- Job: closes the base of a laboratory sample changer on top, at both sides and beside the drum in front. Spills must run off it.
- Datum: drum axis; z = 0 on the bottom plate; +x to the rear.
- Bottom plate: 270 mm wide, ends at x = 307. M4 screws come up at (13, ±129.5) and (296, ±129.5).
- Drum: 244 mm across, taller than the cover and already in place. A foam edge seal fills a 3 mm gap round it.
- Tower: stands on the top face at z = 72. Four M6 bolts at x = 250 and 282, y = ±30, and two 3 mm dowels at (266, ±30) pass through to a support directly below, which carries and locates it.
- Rear panel: at x = 307, 45.5 mm high; its plugs must stay reachable and dry.
- Soffit: a separate folded tray, welded between the cover's sides before painting. It runs from 0.5 mm above the rear panel back to x = 333 and up to the deck, and so shuts the 25 mm gap over the panel.
- Also: a 20 mm grommet at (317, 0) and an M4 earth stud at (278, 130).
- 400 a year; wet bench with acids.

The cover has to go on round a drum that already stands there, so it is open below and toward the drum, and its deck has a half-round cut of 125 mm radius that slides up to the drum from behind. It is 1.5 mm DC01 steel, laser-cut and folded: cheap to form at this volume, and easy to weld at the deck's corners before powder coating.

The sides fold in at the bottom as 16 mm lips, which take clinch nuts for the four M4 screws. Short front flanges end 0.5 mm from the drum.

The deck runs to x = 344, 37 mm past the rear panel, and ends in an 18 mm lip from which water drips clear of the sockets. The side walls are cut back on a slope from x = 309, so that a hand reaches the plugs.

Dowel holes are 4.5 mm for 3 mm dowels: the support below locates the tower, not this sheet.

CAD program (CadQuery, mm):

```python
"""Base cover."""

import cadquery as cq


def pair(x, y):
    return [(x, -y), (x, y)]


CLEAR = {3: 3.4, 4: 4.5, 5: 5.5, 6: 6.6}
CLINCH = {3: 4.2, 4: 5.4}
SHEET = 1.5  # covers; all sheet is folded at one thickness inside
FOOT_H = 9
PLATE_T = 2
BASE_Z = FOOT_H + PLATE_T
DECK_Z, BASE_HALF, BASE_L = 83, 139, 344
BASE_H = DECK_Z - BASE_Z
CUT_BACK_X, CUT_BACK_LOW, REAR_LIP, BASE_LIP = 309, 18, 18, 16
COVER_SCREW_AT = pair(13, 129.5) + pair(296, 129.5)
DECK_HOLE_X = 317
GROMMET_HOLE = 20
DECK_GAP = 3
SEAM_GAP = 0.2  # between the cover's rear lip and its sides, before welding
COVER_EARTH_AT = (278, 130)
DRUM_R = 122
SCREW_X = 278
PLINTH_BOLT_AT = pair(SCREW_X - 28, 30) + pair(SCREW_X + 4, 30)
PLINTH_DOWEL_AT = pair(SCREW_X - 12, 30)


def block(x, y, z):
    centre = (sum(x) / 2, sum(y) / 2, sum(z) / 2)
    return cq.Workplane("XY", origin=centre).box(x[1] - x[0], y[1] - y[0], z[1] - z[0])


def holes(points, d, z):
    """Cutters through one sheet whose underside is at z."""
    return cq.Workplane("XY", origin=(0, 0, z)).pushPoints(points).circle(d / 2).extrude(SHEET)


bend, inner = 2 * SHEET, BASE_HALF - BASE_LIP
wall = BASE_HALF - SHEET
deck = BASE_H - SHEET
length = (bend, BASE_L - bend)

# deck, sides and bottom lips
body = (
    block(length, (-BASE_HALF, BASE_HALF), (0, BASE_H))
    .edges("|X").fillet(bend)
    .cut(block(length, (-wall, wall), (SHEET, deck)).edges("|X").fillet(SHEET))
    .cut(block(length, (-inner, inner), (0, bend)))
)

# front edge of the deck, and the front flanges of the sides
front = (
    cq.Workplane("XY", origin=(0, 0, bend))
    .moveTo(bend + 1, BASE_HALF)
    .lineTo(bend, BASE_HALF)
    .tangentArcPoint((0, BASE_HALF - bend), relative=False)
    .lineTo(0, DRUM_R + 0.5)
    .lineTo(SHEET, DRUM_R + 0.5)
    .lineTo(SHEET, BASE_HALF - bend)
    .tangentArcPoint((bend, wall), relative=False)
    .lineTo(bend + 1, wall)
    .close()
    .extrude(BASE_H - 2 * bend)
)
body = (
    body.union(block((0, bend), (bend - BASE_HALF, BASE_HALF - bend), (deck, BASE_H)))
    .union(front)
    .union(front.mirror("XZ"))
)

# rear ends of the sides, cut back at a slope
rear = block((BASE_L - bend, BASE_L), (wall, BASE_HALF), (bend, BASE_H - bend))
cut_back = (
    cq.Workplane("XZ")
    .polyline([
        (CUT_BACK_X, -1),
        (CUT_BACK_X, CUT_BACK_LOW),
        (BASE_L, BASE_H - REAR_LIP),
        (BASE_L + 1, BASE_H - REAR_LIP),
        (BASE_L + 1, -1),
    ])
    .close()
    .extrude(BASE_HALF + 1, both=True)
)
body = body.union(rear).union(rear.mirror("XZ")).cut(cut_back)

# rear lip
lip = (
    cq.Workplane("XZ")
    .moveTo(BASE_L, BASE_H - REAR_LIP)
    .lineTo(BASE_L, BASE_H - bend)
    .tangentArcPoint((BASE_L - bend, BASE_H), relative=False)
    .lineTo(BASE_L - bend - 1, BASE_H)
    .lineTo(BASE_L - bend - 1, deck)
    .lineTo(BASE_L - bend, deck)
    .tangentArcPoint((BASE_L - SHEET, BASE_H - bend), relative=False)
    .lineTo(BASE_L - SHEET, BASE_H - REAR_LIP)
    .close()
    .extrude(BASE_HALF - bend, both=True)
)
body = body.union(lip).union(
    block(
        (BASE_L - SHEET, BASE_L),
        (SEAM_GAP - wall, wall - SEAM_GAP),
        (BASE_H - REAR_LIP, BASE_H - bend),
    )
)

result = (
    body.cut(holes([(0, 0)], 2 * (DRUM_R + DECK_GAP), deck))
    .cut(holes([(DECK_HOLE_X, 0)], GROMMET_HOLE, deck))
    .cut(holes(PLINTH_BOLT_AT, CLEAR[6], deck))
    .cut(holes(PLINTH_DOWEL_AT, CLEAR[4], deck))
    .cut(holes(COVER_SCREW_AT, CLINCH[4], 0))
    .cut(holes([COVER_EARTH_AT], 4, 0))
)
```
